Behind the waist motor of a robot arm, cables branch on a flat deck and need a cover against knocks and splashes. Take x forward and y to the left from the waist axis, and heights from the deck. Three posts with M6 threads end at 90 mm, at (-100, 105), (-130, 58) and (-48, -104).

A junction box 89.5 high fills x -147 to -63 and y -168 to -98. The motor, 130 mm square, rises on the axis. A cast hood, taller than the posts, begins at x -30 and covers y -84 to -138. A 34.5 mm conduit leaves forward at y -143, climbing at 18°; its centre is 63.5 high at x 18. Leads to the motors also leave forward. Box and leads carry 220 V, and the steel posts are earthed through the deck. The cover turns with the deck, and a fixed stop passes 10 mm below deck level at radius 187. 600 are made a year.

The cover is one flat top with three skirts, so it is laser cut from 2.66 mm DC01 sheet, bent on a brake with a 3 mm inside radius and powder coated. No tool has to be paid for. Coated all over, though, the cover would be insulated from its earthed posts, and a damaged lead could make it live. So its underside is masked 14 mm wide round each of the three holes before coating, and bare steel sits on the posts. A smear of grease at fitting keeps these seats from rusting.

The top rests on the posts and its steel clears the box by 0.5 mm, of which the coat takes about 0.1 mm. Its front edge steps round what rises through it: at x -70 it leaves 5 mm to the motor, at x -38 it leaves 8 mm to the hood, and a strip outside y -142 passes the hood's side by 4 mm. That strip ends at x 18, where the climbing conduit is still about 8 mm below the sheet.

The skirts close the rear and both sides and leave the front open for cables. They end about 85 mm below the top, which is 5 mm above the deck and well over the fixed stop. Relief gaps of 3 mm at the rear corner keep the two bends apart. The rear skirt leans in by 12°, and the top is notched at its right rear corner.

CAD program (FreeCAD, mm):

```python
"""Turret cover. x and y count from the waist axis; z = 0 is the underside of the top, 90 above the deck."""

import math
import FreeCAD as App
import Part
from FreeCAD import Vector

CLEARANCE = {3: 3.4, 4: 4.5, 5: 5.5, 6: 6.6, 8: 9, 10: 11}
POSTS = ((-100, 105), (-130, 58), (-48, -104))
COVER_SHEET, COVER_BEND_R = 2.66, 3
COVER_Y, COVER_X, COVER_DROP = (-177, 140), (-176, -70, -38, 18, 44), 85
COVER_RAKE, COVER_NOTCH = 12, 26  # the rear wall leans in so far; the top is notched at its near rear corner


def blends(points):
    """Each corner (x, y) or (x, y, radius) of a closed outline as the start, middle and end of its arc."""
    out = []
    for before, point, after in zip(points[-1:] + points[:-1], points, points[1:] + points[:1]):
        p, r = Vector(point[0], point[1], 0), point[2] if len(point) > 2 else 0
        if not r:
            out.append((p, p, p))
            continue
        u = (Vector(before[0], before[1], 0) - p).normalize()
        v = (Vector(after[0], after[1], 0) - p).normalize()
        half = u.getAngle(v) / 2
        setback = r / math.tan(half)
        out.append((p + u * setback, p + (u + v).normalize() * (r / math.sin(half) - r), p + v * setback))
    return out


def rim(points):
    arcs, edges = blends(points), []
    for (start, middle, end), (following, _, _) in zip(arcs, arcs[1:] + arcs[:1]):
        if (end - start).Length > 1e-6:
            edges.append(Part.Arc(start, middle, end).toShape())
        if (following - end).Length > 1e-6:
            edges.append(Part.LineSegment(end, following).toShape())
    return Part.Wire(edges)


def plate(points):
    return Part.Face(rim(points)).extrude(Vector(0, 0, COVER_SHEET))


def cover_sheet():
    bend, relief = COVER_BEND_R + COVER_SHEET, 3
    near, far, rear = COVER_Y[0] + bend, COVER_Y[1] - bend, COVER_X[0] + bend
    _, behind_motor, beside_motor, front, toe = COVER_X
    start, drop = rear + relief, COVER_DROP - COVER_BEND_R
    rake = drop * math.tan(math.radians(COVER_RAKE))
    notch_x, notch_y = COVER_X[0] + COVER_NOTCH, COVER_Y[0] + COVER_NOTCH
    top = [(notch_x, near), (front, near), (front, -142, 4), (beside_motor, -142, 4), (beside_motor, -92, 4), (behind_motor, -92, 4), (behind_motor, far),
           (start, far), (start, far - relief), (rear, far - relief), (rear, notch_y), (notch_x, notch_y, 2)]
    width, side, back = far - near - 2 * relief, behind_motor - start, start - notch_x
    skirts = [((notch_x, near), (front, near), 90, [(0, 0), (back, 0), (back + rake, drop, 4), (toe - notch_x, drop, 4), (toe - notch_x, drop - 18, 10), (front - notch_x, 0)]),
              ((behind_motor, far), (start, far), 90, [(0, 0), (0, drop, 4), (side - rake, drop, 4), (side, 0)]),
              ((rear, far - relief), (rear, notch_y), 90 + COVER_RAKE, [(0, 0), (0, drop, 4), (width, drop, 4), (width, 0), (far - relief - notch_y, 0)])]
    return top, skirts


COVER_TOP, COVER_SKIRTS = cover_sheet()

up = Vector(0, 0, COVER_SHEET)
walls = []
for start, end, angle, outline in COVER_SKIRTS:
    a, b = Vector(start[0], start[1], 0), Vector(end[0], end[1], 0)
    along = (b - a).normalize()
    outward = along.cross(Vector(0, 0, 1))
    axis = a - Vector(0, 0, COVER_BEND_R)
    section = Part.Face(Part.makePolygon([a, b, b + up, a + up, a]))
    walls.append(section.revolve(axis, along, angle))
    # each skirt is laid out flat, level with the top, then folded down
    flat = []
    for x, y, *r in outline:
        p = a + along * x + outward * y
        flat.append((p.x, p.y, *r))
    skirt = plate(flat)
    skirt.rotate(axis, along, angle)
    walls.append(skirt)

cover = plate(COVER_TOP).multiFuse(walls).removeSplitter()

# the underside is masked 14 wide round each before coating: bare steel on the posts earths the cover
for x, y in POSTS:
    cover = cover.cut(Part.makeCylinder(CLEARANCE[6] / 2, COVER_SHEET + 2, Vector(x, y, -1)))

result = cover
Part.show(result)
```
